A spring balancer swings between two brackets on a robot's turntable. Design the one on its right-hand side.

- Datum: the swing axis, x forward, z up; y from the balancer's middle plane.
- The post's machined face is at y = 182, from x 241 to 351 (325 near the top) and z −298 to −5.
- It has M16 threads, 36 mm deep, at (262, −257), (332, −257) and (280, −27), and 16 mm pins at (296, −77) and (297, −257).
- A 50 mm trunnion pin enters from outside. Its 136 mm cap seats at y = 222 with eight M8 screws on a 108 mm circle.
- The balancer's boss ends at y = 156.5, with a 2 mm thrust washer, 78 mm across, against it. Its bearing is centred at y = 144.5.
- Pull at the bearing: up to 10 kN forward, from 26° below level to 21° above, at every stroke of the arm.
- Grinding dust and spray; 200 a year.

The trunnion hangs about 290 mm behind the bolts and 180 mm above their middle, so the part is a broad arm that drops from a boss to a foot. Sand-cast ductile iron gives that shape in one piece; cut from plate, it would need the long boss welded on.

The boss is 142 mm across and reaches from y = 222 to 159, so the pin gets 63 mm of bore and the washer 0.5 mm of play. The foot is 39 mm thick where it meets the post, the rest about 35.

The pull acts 57 mm inside the plate's middle and bends it sideways: 10 kN × 57 mm on a section some 200 × 32 mm is about 17 MPa. The stress is therefore low.

The heads of the post screws sink 16 mm into the foot. Two reamed holes fit the pins, which set the bore in line with the opposite one. Two tapped M6 holes stand beside shallow panels in the outer face.

CAD program (FreeCAD, mm):

```python
"""Near bracket, drawn from the swing axis: x forward, y up, z outward to the right. z = 0 is the cap's seat, the brief's y = 222.
The post, its threads and its pins are given in the robot's own x and z; from_trunnion brings them here."""

import math
import FreeCAD as App
import Part
from FreeCAD import Vector

STOCK = 3  # left on a casting where it is machined
LEAD = 1  # lead-in of the trunnion bore
PITCH = {3: 0.5, 4: 0.7, 5: 0.8, 6: 1, 8: 1.25, 10: 1.5, 12: 1.75, 16: 2, 20: 2.5, 24: 3}
TAP_DRILL = {3: 2.5, 4: 3.3, 5: 4.2, 6: 5, 8: 6.8, 10: 8.5, 12: 10.2, 16: 14, 20: 17.5, 24: 21}
CLEAR = {3: 3.4, 4: 4.5, 5: 5.5, 6: 6.6, 8: 9, 10: 11, 12: 13.5, 16: 17.5, 20: 22}


def polar(radius, angle):
    return radius * math.cos(math.radians(angle)), radius * math.sin(math.radians(angle))


def around(count, circle, start=0):
    """Places at even steps round a circle."""
    return [polar(circle / 2, start + k * 360 / count) for k in range(count)]


def outline(points, z, grow=0):
    """A wire at height z through the points (x, y, corner radius), given counterclockwise; grow: an offset outwards."""
    corners = []
    for before, here, after in zip(points[-1:] + points[:-1], points, points[1:] + points[:1]):
        corner = Vector(here[0], here[1], z)
        u = (corner - Vector(before[0], before[1], z)).normalize()
        v = (Vector(after[0], after[1], z) - corner).normalize()
        out_u, out_v = Vector(u.y, -u.x, 0), Vector(v.y, -v.x, 0)
        side = 1 if u.cross(v).z > 0 else -1  # -1 at an inside corner
        radius = here[2] + side * grow
        corner = corner + (out_u + out_v) * (grow / (1 + out_u.dot(out_v)))
        reach = radius * math.tan(u.getAngle(v) / 2)
        start, end = corner - u * reach, corner + v * reach
        centre = start - out_u * (side * radius)
        middle = centre + (out_u + out_v).normalize() * (side * radius)
        corners.append((start, middle, end))
    edges = []
    for (start, middle, end), following in zip(corners, corners[1:] + corners[:1]):
        edges.append(Part.Arc(start, middle, end).toShape())
        edges.append(Part.LineSegment(end, following[0]).toShape())
    return Part.Wire(edges)


def tapered(points, z, height, taper):
    """A prism up from z that narrows by the taper, in degrees."""
    grow = -height * math.tan(math.radians(taper))
    return Part.makeLoft([outline(points, z), outline(points, z + height, grow)], True, True)


def window(length, width, radius, x=0, y=0):
    x0, x1, y0, y1 = x - length / 2, x + length / 2, y - width / 2, y + width / 2
    return [(x0, y0, radius), (x1, y0, radius), (x1, y1, radius), (x0, y1, radius)]


def holes(spots, d, depth, kind="drill", sink=(), z=0):
    """Drilled holes; "tap": d is the thread, with three pitches of tap drill below it; "ream": H7; sink: a counterbore (d, depth)."""
    steps = [(d, depth)]
    if kind == "tap":
        steps.append((TAP_DRILL[d], depth + 3 * PITCH[d]))
    if sink:
        steps.append(sink)
    return [Part.makeCylinder(wide / 2, deep + 0.5, Vector(x, y, z - deep)) for x, y in spots for wide, deep in steps]


TRUNNION_X = -346
TRUNNION_Z = 727
BRACKET_IN, BRACKET_OUT, BRACKET_BOSS = 182, 222, 159  # from the balancer's middle plane
NEAR_POST, NEAR_BOLTS, NEAR_DOWELS = (-105, 5, 722), [(-84, 470), (-14, 470), (-66, 700)], [(-50, 650), (-49, 470)]  # a dowel and a diamond pin in each bracket put the trunnions in line
BRACKET_DOWEL = 16
BRACKET_THICK, BOSS_THICK, BOSS_D, TRUNNION_D = BRACKET_OUT - BRACKET_IN, BRACKET_OUT - BRACKET_BOSS, 142, 50
NEAR_OUTLINE = [(-46, -46, 10), (122, -214, 90), (232, -244, 20), (240, -292, 8), (354, -292, 10), (354, -72, 70), (285, 8, 70), (122, 14, 110), (42, 52, 10)]
NEAR_RECESS = [(132, -100, 22), (168, -200, 40), (325, -224, 14), (325, -96, 50), (262, -54, 50)]
NEAR_STEP = [(62, -64, 6), (110, -104, 6), (116, -88, 6), (258, -36, 6), (250, -10, 6), (118, -4, 60), (84, 12, 6)]
NEAR_PANELS = [window(70, 32, 5, 268, z) for z in (-122, -190)]  # sunk further into the recess, each with a tapped hole beside it
NEAR_PANEL_HOLES = holes([(314, -122), (314, -190)], 6, 10, "tap", z=-4)  # guard screws
CAP_SPOTS = around(8, 108, 22.5)
BRACKET_SINK = (27, 17)


def from_trunnion(spots):
    return [(x - TRUNNION_X, z - TRUNNION_Z) for x, z in spots]


BRACKET_PARTING = 4 - BRACKET_THICK
(PAD_X0, PAD_Y0), (PAD_X1, PAD_Y1) = from_trunnion([(NEAR_POST[0], 428), NEAR_POST[1:]])


def post_pad(margin, z, height):
    """The room over the post face, with a margin round it."""
    return Part.makeBox(PAD_X1 - PAD_X0 + 2 * margin, PAD_Y1 - PAD_Y0 + 2 * margin, height, Vector(PAD_X0 - margin, PAD_Y0 - margin, z))


def bracket_boss():
    section = [(BOSS_D - 4, STOCK), (BOSS_D, BRACKET_PARTING), (BOSS_D - 2, 12 - BOSS_THICK), (92, 8 - BOSS_THICK), (90, -BOSS_THICK - STOCK)]
    cones = [Part.makeCone(low / 2, high / 2, z1 - z0, Vector(0, 0, z0)) for (high, z1), (low, z0) in zip(section, section[1:])]
    boss = cones[0].multiFuse(cones[1:]).removeSplitter()
    return boss.makeFillet(6, [e for e in boss.Edges if abs(e.CenterOfMass.z - (12 - BOSS_THICK)) < 0.001])


def near_bracket_casting():
    plate = tapered(NEAR_OUTLINE, BRACKET_PARTING, -BRACKET_PARTING - 1, 2)
    plate = plate.makeFillet(4, [e for e in plate.Edges if abs(e.CenterOfMass.z + 1) < 0.001])
    pad = Part.Face(outline(NEAR_OUTLINE, BRACKET_PARTING)).extrude(Vector(0, 0, -4 - STOCK))
    pad = pad.common(post_pad(3, -BRACKET_THICK - 10, 20))
    bracket = plate.fuse(pad).removeSplitter().fuse(bracket_boss()).removeSplitter()
    for recess in (NEAR_RECESS, NEAR_STEP):
        bracket = bracket.cut(tapered(recess, -4, 4, -20))
    for panel in NEAR_PANELS:
        bracket = bracket.cut(tapered(panel, -6.5, 3, -20))
    return bracket


# post face, thrust face and cap face
faces = [
    post_pad(4, -BRACKET_THICK - STOCK - 2, STOCK + 2),
    Part.makeCylinder(47, STOCK + 2, Vector(0, 0, -BOSS_THICK - STOCK - 2)),
    Part.makeCylinder(BOSS_D / 2 + 1, STOCK + 2),
]

# trunnion bore
bore = [
    Part.makeCylinder(TRUNNION_D / 2, BOSS_THICK + 1.5, Vector(0, 0, -BOSS_THICK - 1)),
    Part.makeCone(TRUNNION_D / 2, TRUNNION_D / 2 + LEAD + 0.5, LEAD + 0.5, Vector(0, 0, -LEAD)),
]

cap_screws = holes(CAP_SPOTS, 8, 18, "tap")
post_screws = holes(from_trunnion(NEAR_BOLTS), CLEAR[16], BRACKET_THICK + 1, sink=BRACKET_SINK)
dowels = holes(from_trunnion(NEAR_DOWELS), BRACKET_DOWEL, BRACKET_THICK + 1, "ream")

result = near_bracket_casting()
for rooms in (faces, bore, cap_screws + post_screws + dowels + NEAR_PANEL_HOLES):
    result = result.cut(rooms)
result = result.removeSplitter()
Part.show(result)
```
